A geared stepper raises a robot's arm through one spur pair. The large gear exists; design the small one. Origin: the gearbox's face, on the motor's axis.
- Large gear: 50 teeth, module 1.5, 20 degree pressure angle, steel, teeth from 16 to 28 mm above the origin. Its axis is 52.5 mm away, held within 0.05 mm.
- Motor shaft: 8 mm, up to 26 mm above the origin, with a flat 3 mm from the axis that starts at 6 mm.
- A plate covers the gearbox up to 4 mm, and four screw heads on a 14 mm radius stand up to 5.7 mm.
- Torque: 8 N m at the large gear, either way, at 45 degrees a second.
- It must come off for service.
- Dry indoor air, a little grease. 200 a year.

The centre distance leaves 20 teeth, enough to avoid undercut at 20 degrees. The torque here is 8 / 2.5 = 3.2 N m, or 213 N at the 15 mm pitch radius. Over 12 mm of engaged width the tooth root sees about 37 MPa, an easy load for C45. I turn the blank, hob the teeth and blacken it.

The teeth are 13 mm wide, from 15 to 28 mm, so they cover the large gear's full width with 1 mm over. Each tooth is thinned by 0.08 mm. An error of 0.05 mm in centre distance takes up less than 0.04 mm of that.

Below the teeth is a hub 20 mm across and 9 mm long, starting at 6 mm, just above the screw heads. It is smaller than the 26 mm root circle, so the hob runs out freely. An M5 set screw in it bears on the shaft's flat and lets the pinion come off.

The model, in CadQuery:

```python
"""Pinion; z = 0 is the hub's lower end, 6 mm above the gearbox's face."""

import math
import cadquery as cq


def on_circle(r, angle):
    return (r * math.cos(math.radians(angle)), r * math.sin(math.radians(angle)))


def tan(angle):
    return math.tan(math.radians(angle))


MODULE = 1.5
PINION_TEETH = 20
BACKLASH = 0.08
PINION_HUB = (20, 9)
PINION_W = 13
MOTOR_SHAFT = 8


def teeth(count, z):
    """An involute spur gear's outline at height z, with a tooth on +x."""
    pitch = MODULE * count / 2
    base, tip, root = pitch * math.cos(math.radians(20)), pitch + MODULE, pitch - 1.25 * MODULE

    def half(r):
        roll = math.acos(min(base / r, 1))
        return math.degrees((math.pi * MODULE / 2 - BACKLASH) / (2 * pitch) + tan(20) - math.radians(20) - math.tan(roll) + roll)

    radii = [root + (tip - root) * k / 5 for k in range(6)]
    gear = cq.Workplane("XY", origin=(0, 0, z)).moveTo(*on_circle(root, -half(root)))
    for k in range(count):
        turn = 360 * k / count
        up, down = ([on_circle(r, turn + way * half(r)) for r in radii] for way in (-1, 1))
        gear = (
            gear.spline(up[1:], includeCurrent=True)
            .threePointArc(on_circle(tip, turn), down[-1])
            .spline(down[-2::-1], includeCurrent=True)
            .threePointArc(
                on_circle(root, turn + 180 / count),
                on_circle(root, turn + 360 / count - half(root)),
            )
        )
    return gear.close()


length = PINION_HUB[1] + PINION_W
shaft_bore = cq.Workplane("XY").circle(MOTOR_SHAFT / 2).extrude(length)
screw_hole = (
    cq.Workplane("YZ", origin=(0, 0, PINION_HUB[1] / 2))
    .circle(5 / 2)
    .extrude(-PINION_HUB[0])
)

result = (
    cq.Workplane("XY")
    .circle(PINION_HUB[0] / 2)
    .extrude(PINION_HUB[1])
    .union(teeth(PINION_TEETH, PINION_HUB[1]).extrude(PINION_W))
    .cut(shaft_bore)
    .cut(screw_hole)
)
```
